At each rear corner of a racing quadcopter's body, a knurled round standoff, 5 mm across and 13 mm long, joins floor and roof, and it must not spin while its M3 screws go in at both ends. This piece surrounds it, closes the corner, and holds up a cross brace that passes 5.3 to 9.8 mm behind the standoff's axis, level with the standoff's top, and may be knocked down with 100 N. It lives outdoors and in cars at 60 °C, and 1,000 are used a year.

The post is as high as the standoff, 13 mm, so its top meets the brace just as it lands. Seen from above it is a teardrop: a 4 mm radius round the standoff, running back to a 2.4 mm radius centred 8 mm behind. About 22 mm² of it lies under the brace, so a 100 N knock gives some 4.5 MPa.

A mould for so small a piece wouldn't pay at this volume. It is printed upright in PETG, which keeps its shape at 60 °C, and needs no supports.

The bore is reamed to 4.95 mm, so the 5 mm knurl bites and the standoff can't turn. The wall round it is 1.5 mm. Lead-ins at both ends of the bore start the standoff straight, and the foot's edge is chamfered where the first layer spreads.

The part in CadQuery (millimetres):

```python
"""Tail post. Closes a corner of the tail, and bears the cross brace behind it."""

from math import acos, atan2, cos, hypot, pi, sin
import cadquery as cq

ARM_T = 5
SPACER_T = 5
BOTTOM_T = 3
TOP_T = 2
BAY_H = ARM_T + 2 * SPACER_T  # between the bottom and top plates, which an arm and two spacers hold apart
TOP_Z = BOTTOM_T + BAY_H
TAIL_T = TOP_T
TAIL_Z = BOTTOM_T + TAIL_T  # the thin tail plate lies on the bottom plate
TAIL_BAY_H = TOP_Z - TAIL_Z  # 13, a stock standoff
STANDOFF_SEAT = 4.95  # a bore that is reamed after printing, and that the knurl bites into
LEAD_IN = 0.3  # chamfer on the mouths and edges that meet in assembly
TAIL_POST_R = 4
TAIL_POST_END = (0, 8, 2.4)
BED_CHAMFER = 0.4


def teardrop(start, end):
    """A face between two round ends, each (x, y, radius), with straight flanks tangent to both."""
    dx, dy = end[0] - start[0], end[1] - start[1]
    way = atan2(dy, dx)
    flank = acos((start[2] - end[2]) / hypot(dx, dy))
    rim = lambda at, angle: (at[0] + at[2] * cos(way + angle), at[1] + at[2] * sin(way + angle))
    return (
        cq.Sketch()
        .arc(rim(start, flank), rim(start, pi), rim(start, -flank))
        .segment(rim(end, -flank))
        .arc(rim(end, 0), rim(end, flank))
        .close()
        .assemble()
    )


def standoff_seat(length):
    """The bore of a print that a standoff is pressed into: along z about the origin, with a lead-in at both mouths."""
    r, end = STANDOFF_SEAT / 2, length / 2
    return (
        cq.Workplane("XZ")
        .polyline([(0, -end), (r + LEAD_IN, -end), (r, LEAD_IN - end), (r, end - LEAD_IN), (r + LEAD_IN, end), (0, end)])
        .close()
        .revolve(360, (0, 0, 0), (0, 1, 0))
    )


post = (
    cq.Workplane("XY")
    .placeSketch(teardrop((0, 0, TAIL_POST_R), TAIL_POST_END))
    .extrude(TAIL_BAY_H)
    .faces("<Z")
    .edges()
    .chamfer(BED_CHAMFER)
    .cut(standoff_seat(TAIL_BAY_H).translate((0, 0, TAIL_BAY_H / 2)))
)

result = post
```
